This part joins a drone's landing leg to its skid.

- Both are thin aluminium tubes of 20 mm. Their axes meet at a right angle, and the leg leans 21° from upright, toward the aircraft's middle.
- The skid runs through, and is not to be drilled. It must be possible to shift it or change it.
- The leg ends here for good. It may be cross-drilled.
- Foam sleeves on the skid leave 50 mm free for this part. They hold the skid's axis 17.5 mm above the ground, which the part must not touch at rest.
- A hard landing on one skid puts 660 N on the leg, straight up from the ground.
- Mud, water and grass.
- 400 a year.

Two kinds of joint meet in one milled block of 6061.

The skid must stay undrilled and removable, so it sits in a 20 mm split bore, 36 mm long. Two M4 screws close a 1.5 mm slit, and the lower ear is tapped. The ear points inward, where the leg's lean tips it toward the ground. It reaches 23 mm from the skid's axis, and at rest its lowest corner is about 3 mm above the floor. A hard landing that squashes the foam further can set it down.

The leg stays for good, so it is bonded into a boss 25 mm across, in a 20.2 mm bore 35 mm deep. A 4.2 mm cross hole takes a bolt that holds should the bond fail. The leg's end rests on solid metal, 3 mm thick over the skid, so the share of a hard landing that runs along the leg, 616 N, presses straight through and doesn't shear the adhesive. The lean also puts 237 N across the leg. That presses the tube against the side of its bore with 2 MPa at most, which the bond bears easily.

The model, in CadQuery:

```python
"""Skid tee. z runs up the leg from the skid's axis, and y along the skid; in place, z leans 21° from upright."""

import math

import cadquery as cq

CLEAR = {3: 3.4, 4: 4.5, 5: 5.5, 6: 6.6}
GLUE_GAP = 0.2  # on the diameter of every bonded socket
LEAD_IN = 0.5
BOLT_HOLE = 4.2
LEG_D = 20
TEE_D, TEE_L, TEE_BOSS_D, TEE_TOP, TEE_BOLT, TEE_EAR, TEE_EAR_T, TEE_SCREW = 26, 36, 25, 48, 33, 23, 13, (18, 10)
SLIT = 1.5


def turned(outline):
    """Revolves an outline of (diameter, position along the axis)."""
    return cq.Workplane("XZ").polyline([(d / 2, s) for d, s in outline]).close().revolve(360, (0, 0, 0), (0, 1, 0))


def tee_outline():
    """The tee seen along the skid: round below, with the clamp's ear toward the aircraft's middle."""
    r, ear, fillet = TEE_D / 2, TEE_EAR_T / 2, 6.5
    # centre of the fillet between the round and the ear's underside
    y = -ear - fillet
    x = -math.sqrt((r + fillet) ** 2 - y**2)
    k = r / (r + fillet)
    return (
        cq.Workplane("XZ", origin=(0, TEE_L / 2, 0))
        .moveTo(-r, r)
        .lineTo(r, r)
        .lineTo(r, 0)
        .threePointArc((0, -r), (x * k, y * k))
        .tangentArcPoint((x, -ear), relative=False)
        .lineTo(-TEE_EAR, -ear)
        .lineTo(-TEE_EAR, ear)
        .lineTo(-r, ear)
        .close()
    )


seat = LEG_D + GLUE_GAP
boss = turned([(seat, TEE_D / 2), (TEE_BOSS_D, TEE_D / 2), (TEE_BOSS_D, TEE_TOP), (seat + 2 * LEAD_IN, TEE_TOP), (seat, TEE_TOP - LEAD_IN)])
skid = cq.Workplane("XZ", origin=(0, TEE_L / 2, 0)).circle(LEG_D / 2).extrude(TEE_L)
slit = cq.Workplane("XY").box(TEE_EAR, TEE_L, SLIT).translate((-TEE_EAR / 2, 0, 0))
screws = [(-TEE_SCREW[0], side * TEE_SCREW[1]) for side in (-1, 1)]
clearance = cq.Workplane("XY").pushPoints(screws).circle(CLEAR[4] / 2).extrude(TEE_EAR_T)
pilots = cq.Workplane("XY").pushPoints(screws).circle(4 / 2).extrude(-TEE_EAR_T)
bolt = cq.Workplane("XZ", origin=(0, TEE_D / 2, TEE_BOLT)).circle(BOLT_HOLE / 2).extrude(TEE_D)

result = (
    tee_outline()
    .extrude(TEE_L)
    .union(boss)
    .cut(skid)
    .cut(slit)
    .cut(clearance)
    .cut(pilots)
    .cut(bolt)
)
```
